On each side of a 19 mm wide drone camera, this piece fills the 4.5 mm gap to an upright plate 3 mm thick, and lets a pilot tilt the camera by hand and have it stay. The plate has a five-sided opening with corners at (−7.5, 0), (−4.5, ±6) and (7, ±5) mm from the tilt axis, rounded 1.5 mm; the camera has an M2 thread on that axis, 5 mm deep. It works outdoors amid motor vibration, and 4,000 are needed a year.

Friction has to hold the tilt, and a soft material keeps its pressure under vibration, so the insert is moulded in TPU.

Its body fills the five-sided opening with 0.2 mm of press on each side, which holds it in place and keeps it from turning with the camera. A lip, 1.2 mm wide and 1.5 mm thick, bears on the plate's inner face, so the camera cannot push it through.

A round boss reaches 4.75 mm from the plate into the 4.5 mm gap: the extra 0.25 mm is the squeeze against the camera.

From outside, a 6.5 mm cup sinks the screw head and its washer. The floor under them is 1.5 mm when squeezed. An M2 × 6 screw with a 0.5 mm washer then enters the camera by 4 mm of its 5.

Boss and cup have 1 degree of draft, and the lip is the parting line of a plain two-plate mould.

The model, in build123d:

```python
"""Camera insert. z runs outward from the camera plate's inner face. The pivot screw and its wave washer squeeze its floor against the camera, which keeps the tilt."""

from math import dist, radians, tan
from build123d import *

M2_CLEAR = 2.2
CAMERA_W = 19
CHEEK_X, CHEEK_T = 14, 3  # inner face and thickness
INSERT_KEY = [(-7.5, 0, 1.5), (-4.5, -6, 1.5), (7, -5, 1.5), (7, 5, 1.5), (-4.5, 6, 1.5)]
INSERT_LIP, INSERT_LIP_T, INSERT_BOSS_D, INSERT_CUP_D, INSERT_FLOOR, DRAFT = 1.2, 1.5, 9.5, 6.5, 1.5, 1
INSERT_PRESS, INSERT_SQUEEZE = 0.2, 0.25  # a side in the plate, and against the camera
INSERT_REACH = CHEEK_X - CAMERA_W / 2
DOWN = (Align.CENTER, Align.CENTER, Align.MAX)


def outline(corners, plane=Plane.XY):
    """A sketch through the corners, each rounded to its own radius."""
    area = sum(a[0] * b[1] - a[1] * b[0] for a, b in zip(corners, corners[1:] + corners[:1]))
    with BuildSketch(plane) as sketch:
        Polygon(*[(x, y) for x, y, _ in (corners if area > 0 else corners[::-1])], align=None)
        for radius in sorted({r for _, _, r in corners if r}):
            fillet([v for v in sketch.vertices() if any(r == radius and dist((x, y), (v.X, v.Y)) < 1e-4 for x, y, r in corners)], radius)
    return sketch.sketch


with BuildPart() as insert:
    for margin, height in ((INSERT_PRESS, CHEEK_T), (INSERT_LIP, -INSERT_LIP_T)):  # the key that keeps it from turning, and its lip
        with BuildSketch():
            add(outline(INSERT_KEY))
            offset(amount=margin)
        extrude(amount=height)
    slope, boss = tan(radians(DRAFT)), INSERT_REACH + INSERT_SQUEEZE - INSERT_LIP_T
    with Locations((0, 0, -INSERT_LIP_T)):
        Cone(INSERT_BOSS_D / 2, INSERT_BOSS_D / 2 + slope * boss, boss, align=DOWN)
    cup = INSERT_REACH + CHEEK_T - INSERT_FLOOR
    with Locations((0, 0, CHEEK_T)):
        Cone(INSERT_CUP_D / 2, INSERT_CUP_D / 2 + slope * cup, cup, align=DOWN, mode=Mode.SUBTRACT)
    Hole(M2_CLEAR / 2)

result = insert.part
```
